This lever bends a patient's little finger. Its datum is its pivot, an M4 screw in a bracket 8.6 mm wide inside, with x along the beam and z up. An actuator's rod end, a tongue 3.6 mm thick on a 9 mm rod, from 6 mm behind its pin to 4 mm past it, pushes from a pivot 104.5 mm behind with up to 42 N on a 4 mm pin, 22 mm from the pivot and 127° up from x. Two finger rods, 3.2 mm thick with 9 mm eyes, hang on 4 mm pins at (21.5, 8.5) and (52, 16.5), and swing beside the beam. Their lower ends are held in forks on the finger's rings, 9.6 mm wide, which reach 2.8 mm under the beam; at the end of closing the rear rod's fork, 4.5 mm in radius, is at about (42, 5), or at (42, 12) on a hand that lies 6 mm further forward, as it may. The lever turns through 64°. When the actuator overruns its closing stroke by 0.3 mm, the lever must stop it, with about 120 N on the pin. Each of the 30 units a year has one.

Printed on its side in PLA, the lever has its layers in the plane in which it is bent. It is 8 mm wide, to swing freely in the bracket. A 4.4 mm slot makes a fork for the rod end and leaves two 1.8 mm walls.

The rods hang on one side, each in a 4 mm gap under a 2 mm cheek, so that their pins are held at both ends. The cheeks run up into the beam as ramps, clear of the eyes.

The underside has two arches; the front one clears the fork at the rear rod's lower end. The beam is thinnest over the front one, 7.5 mm deep. If the front rod alone blocks the drive it carries 42 × 22 / 54.6 = 17 N, about 11 mm away, which is under 4 MPa.

A strut across the fork, hollowed to the rod's radius, catches the rod end at the end of closing. Less its 0.3 mm lead-in, each wall bears on 1.5 mm. The 120 N then put 120 / (2 × 1.5 × 4) = 10 MPa on the pin's holes, and more at their edge: to be tested.

The part in build123d (millimetres):

```python
"""Little lever. The pivot is the origin and the beam runs along x. The rods hang on its -y side, each under a cheek."""

import math
from collections import namedtuple
from build123d import *

SPAN = 104.5  # rear pivot to lever pivot
CRANK = 22  # lever pivot to rod pin
CLOSED = 92  # rear pivot to rod pin, drawn in: the rod end is made so long that this is the straight finger
USED = 23.2
OVERRUN = 0.3
STOPS = (-OVERRUN, USED + OVERRUN)
PIN_HOLE = 4.2
LEAD_IN = 0.3
Digit = namedtuple("Digit", "heel top proximal distal arches rods swings")
SHORT_RODS, LONG_RODS = ("Proximal rod", "Distal rod"), ("Long proximal rod", "Distal rod")
DIGITS = {
    "Little": Digit(127, 29, (21.5, 8.5), (52, 16.5), (14, 21.5), SHORT_RODS, (6, 41)),
    "Ring": Digit(123.5, 31, (31, 12), (71.5, 17.5), (22, 24), LONG_RODS, (10, 54)),
    "Middle": Digit(131, 30.5, (31, 8), (80.5, 15), (21.5, 26), LONG_RODS, (10, 50)),
    "Index": Digit(132, 29, (24, 7), (70.5, 13), (18, 24), LONG_RODS, (10, 10)),
    "Thumb": Digit(127, 29, (21.5, 10), (54, 12), (15, 21), LONG_RODS, (20, 50)),
}
LEVER_W, LEVER_EDGE, LEVER_BED_EDGE = 8, 2, 1.2
NOSE_R, NOSE_RISE, LUG_R, LOBE_R, FRONT_R, HUMP_R = 5, 0.8, 5, 5.4, 8, 4
SADDLE, HUMP_SLOPE = (10, 2.5), 68  # the dip behind the hump, ahead of and above the rod pin
CROWN = 0.7  # where an arch is highest, as a share of its span
FORK_W, FORK_DEPTH = 4.4, 8.5
CHEEK_GAP, CHEEK_T, CHEEK_R, CHEEK_ROOT = 4, 2, 4, 6
CHEEK_CLEAR, RAMP_FOOT, RAMP_TOP = 5.2, 7.5, 15.5  # above a rod's pin
RAMP_BLEND = 7
STRUT_BEHIND, STRUT_DEPTH, TIP_ROOM = 9, 15, 7  # the closing stop, in the fork, measured from the rod pin; it takes 120 N at the peak thrust
RAM_D = 9


def polar(r, angle):
    return Vector(r * math.cos(math.radians(angle)), r * math.sin(math.radians(angle)))


def corner(a, b, opposite):
    """A triangle's angle between its sides a and b."""
    return math.degrees(math.acos((a * a + b * b - opposite * opposite) / (2 * a * b)))


def crank_angle(out):
    """The crank's angle from the line through the two pivots, with the rod so far out."""
    return 180 - corner(SPAN, CRANK, CLOSED + out)


def case_angle(out):
    """The actuator's angle from the line through the two pivots."""
    return corner(SPAN, CLOSED + out, CRANK)


def rounded(corners):
    """A face within corners (x, y, radius)."""
    with BuildSketch(mode=Mode.PRIVATE) as face:
        with BuildLine():
            Polyline(*[c[:2] for c in corners], close=True)
        make_face()
        for x, y, r in corners:
            if r:
                fillet(face.vertices().sort_by_distance((x, y, 0))[0], r)
    return face.sketch


def rims(part, d):
    """The round edges of that diameter."""
    return part.edges().filter_by(GeomType.CIRCLE).filter_by(lambda edge: math.isclose(edge.radius, d / 2, abs_tol=0.001))


name = "Little"

digit = DIGITS[name]
up, ahead = polar(1, digit.heel), polar(1, digit.heel - 90)
pin, proximal, distal = up * CRANK, Vector(digit.proximal), Vector(digit.distal)
saddle = pin + ahead * SADDLE[0] + up * SADDLE[1]
hump = saddle.X + (digit.top - saddle.Y) / math.tan(math.radians(HUMP_SLOPE))
nose = pin + up * (NOSE_R + NOSE_RISE) - ahead * NOSE_R
tail = -up * 3 * LUG_R - ahead * NOSE_R
front = distal.X + LOBE_R - 0.4
blank = rounded([(tail.X, tail.Y, 4), (front, tail.Y, 4), (front, digit.top, FRONT_R), (hump, digit.top, HUMP_R), (saddle.X, saddle.Y, 2), (nose.X, nose.Y, NOSE_R)])
(x, z), top = digit.proximal, digit.proximal[1] + RAMP_TOP
cheeks = [((x, z), top, rounded([(x - CHEEK_R, z - CHEEK_R, 3.5), (x + CHEEK_R, z - CHEEK_R, 3.5), (x + CHEEK_ROOT / 2, top, 0), (x - CHEEK_ROOT / 2, top, 0)]))]
(x, z), top = digit.distal, digit.top - 0.3
cheeks += [((x, z), top, rounded([(x - CHEEK_R, z - CHEEK_R, 3.5), (front - 0.3, z - CHEEK_R, 4.5), (front - 0.3, top, FRONT_R - 0.3), (x - CHEEK_R, top, 0)]))]
side = Plane.XZ.offset(LEVER_W / 2)
with BuildPart() as lever:
    # the beam, with its rounded back
    with BuildSketch(side):
        add(blank)
    extrude(amount=-LEVER_W)
    fillet(lever.faces().sort_by(Axis.Y)[0].edges(), LEVER_EDGE)
    chamfer(lever.faces().sort_by(Axis.Y)[-1].edges(), LEVER_BED_EDGE)
    # the nose keeps its square edges, for the fork's walls
    with BuildSketch(side):
        add(blank)
        with Locations(pin):
            Rectangle(2 * FORK_DEPTH, FORK_DEPTH + SADDLE[0], rotation=digit.heel, mode=Mode.INTERSECT)
    extrude(amount=-LEVER_W)
    # the underside: nose, pivot lug, and two lobes with the arches between them
    with BuildSketch(Plane.XZ):
        with BuildLine():
            chin = CenterArc(pin, LOBE_R, digit.heel + 90, 80)
            lug = CenterArc((0, 0), LUG_R, digit.heel, 270)
            lobes = [CenterArc(proximal, LOBE_R, 180, 180), CenterArc(distal, LOBE_R, 180, 180)]
            ThreePointArc(chin @ 1, up * CRANK / 2 + ahead, lug @ 0)
            for foot, lobe, height in zip((lug @ 1, lobes[0] @ 1), lobes, digit.arches):
                crown = (foot.X + CROWN * ((lobe @ 0).X - foot.X), height)
                Spline(foot, crown, lobe @ 0, tangents=((0, 1), (0, -1)), tangent_scalars=(1, 1.2))
            Polyline(lobes[1] @ 1, (distal.X + LOBE_R, digit.top + 5), ((chin @ 0).X - 10, digit.top + 5), chin @ 0)
        make_face()
    extrude(amount=LEVER_W, both=True, mode=Mode.INTERSECT)
    # the fork for the rod end
    with Locations(Pos(pin.X, 0, pin.Y) * Rot(0, 90 - digit.heel, 0) * Pos(FORK_DEPTH, 0, 0)):
        Box(2 * FORK_DEPTH, FORK_W, 2 * FORK_DEPTH, align=(Align.MAX, Align.CENTER, Align.CENTER), mode=Mode.SUBTRACT)
    # closing, the rod end beds on a strut, which runs into the fork's floor round the rod end's tip
    shut = Pos(pin.X, 0, pin.Y) * Rot(0, crank_angle(STOPS[1]) - case_angle(STOPS[1]) - digit.heel, 0)
    with BuildPart(mode=Mode.PRIVATE) as strut:
        with BuildSketch(Plane(shut * Plane.XZ.location)):
            with Locations((0, -STRUT_DEPTH)):
                Rectangle(STRUT_BEHIND, STRUT_DEPTH - RAM_D / 2 + 0.3, align=(Align.MAX, Align.MIN))
            Circle(TIP_ROOM, mode=Mode.SUBTRACT)
        extrude(amount=FORK_W / 2, both=True)
        with Locations(shut * Rot(0, 90, 0)):
            Cylinder(RAM_D / 2, 3 * STRUT_BEHIND, mode=Mode.SUBTRACT)
    add(strut.part)
    # two cheeks, each on a ramp
    reach = LEVER_W / 2 + CHEEK_GAP + CHEEK_T
    for (x, z), top, outline in cheeks:
        with BuildPart(mode=Mode.PRIVATE) as cheek:
            with BuildSketch(Plane.XZ):
                add(outline)
            extrude(amount=reach)
            with BuildSketch(Plane.YZ.offset(x)) as ramp:
                Polygon((-reach, z - CHEEK_R - 1), (CHEEK_T - reach, z - CHEEK_R - 1), (CHEEK_T - reach, z + CHEEK_CLEAR), (-LEVER_W / 2, z + CHEEK_CLEAR),
                        (-LEVER_EDGE, z + CHEEK_CLEAR), (-LEVER_EDGE, top), (-LEVER_W / 2 + 0.4, top - 0.2), (-reach, z + RAMP_FOOT), align=None)
                fillet(ramp.vertices().sort_by_distance((-reach, z + RAMP_FOOT, 0))[0], RAMP_BLEND)
            extrude(amount=2 * LOBE_R, both=True, mode=Mode.INTERSECT)
        add(cheek.part)
    with BuildSketch(Plane.XZ):
        with Locations((0, 0), pin, proximal, distal):
            Circle(PIN_HOLE / 2)
    extrude(amount=reach, both=True, mode=Mode.SUBTRACT)
    cheek_side, _, near_side, *_, far_side = rims(lever, PIN_HOLE).group_by(Axis.Y)
    chamfer(cheek_side + near_side + far_side, LEAD_IN)

result = lever.part
```
